Fixed axle for the front wheel of a rubber track, working in silt under water.

All sizes are from the middle of the wheel:
- The axle sits between two fork legs with their inner faces at 60 mm each side. One M12 screw per leg clamps it.
- Two ball bearings, 25 x 52 x 15, have their inner faces at 34 mm. The wheel's hub pushes their outer rings outward only.
- Outside each bearing a shaft seal for 25 mm runs between 51 and 58 mm.
- Radial load: 15.5 kN when the wheel is knocked back by a stone.
- Side load: 3 kN in a turn on the spot, either way.

120 a year, replaceable with hand tools.

A side push reaches the axle by an odd way: the hub drives one outer ring outward, and the balls take the inner ring along. A shoulder on the inside can't hold that. So each bearing sits between a 31 mm shoulder at 34 mm and a circlip just outside it, in a groove 1.3 mm wide and 23.9 mm across.

The axle is turned from 420 stainless bar, 120 mm long and 25 mm at bearings and seals. This steel resists rust, and is stronger than 304.

Each bearing passes on 7.75 kN, 18.5 mm from the fork. That makes 143 Nm, or 98 MPa with the screw's hole taken off. At the groove it is lower, about 67 MPa.

Both ends are tapped M12, 24 mm deep. With a screw at each end the wheel drops out complete, and its bearings stay shut.

The model, in OpenSCAD:

```openscad
/* Idler axle. */

$fn = 96;
eps = 0.01;

SIDES = [-1, 1];
PITCH = 1.75;  // M12
JOURNAL = 25;
BEARING_W = 15;
SEAL_W = 7;
CLIP_GROOVE = [23.9, BEARING_W + 0.1, BEARING_W + 1.4];
AXLE_THREAD = 24;
FORK_GAP = 120;

function unit(v) = v / norm(v);

function section_point(c) = [c[0] / 2, c[1]];

// Round piece from [diameter, z] corners; a third number chamfers that corner.
module turned(corners) {
    n = len(corners);
    rotate_extrude()
        polygon([
            for (i = [0 : n - 1])
                let (
                    c = corners[i],
                    p = section_point(c),
                    before = section_point(corners[(i + n - 1) % n]),
                    after = section_point(corners[(i + 1) % n])
                )
                each len(c) == 3
                    ? [p + c[2] * unit(before - p), p + c[2] * unit(after - p)]
                    : [p]
        ]);
}

// Corners of a section that is the same on both sides of z = 0.
function both_ends(corners) = [
    each corners,
    for (i = [len(corners) - 1 : -1 : 0])
        let (c = corners[i])
        len(c) == 3 ? [c[0], -c[1], c[2]] : [c[0], -c[1]]
];

// Plain hole, down from z = 0.
module hole(diameter, depth) {
    translate([0, 0, -depth])
        cylinder(d = diameter, h = depth + eps);
}

// Blind tapped hole, drilled two pitches deeper than the thread.
module tapped(thread, depth) {
    hole(thread, depth);
    hole(thread - PITCH, depth + 2 * PITCH);
}

function wheel_shoulder(gap) = gap / 2 - 4 - SEAL_W - BEARING_W;

gap = FORK_GAP;

// Root and flanks of the groove whose circlip takes a wheel's side load.
root = CLIP_GROOVE[0];
near = wheel_shoulder(gap) + CLIP_GROOVE[1];
far = wheel_shoulder(gap) + CLIP_GROOVE[2];

difference() {
    turned(both_ends([
        [0, gap / 2],
        [JOURNAL, gap / 2, 1],
        [JOURNAL, far],
        [root, far],
        [root, near],
        [JOURNAL, near],
        [JOURNAL, wheel_shoulder(gap)],
        [31, wheel_shoulder(gap), 0.5]
    ]));
    for (s = SIDES)
        rotate([s > 0 ? 0 : 180, 0, 0])
            translate([0, 0, gap / 2])
                tapped(12, AXLE_THREAD);
}
```
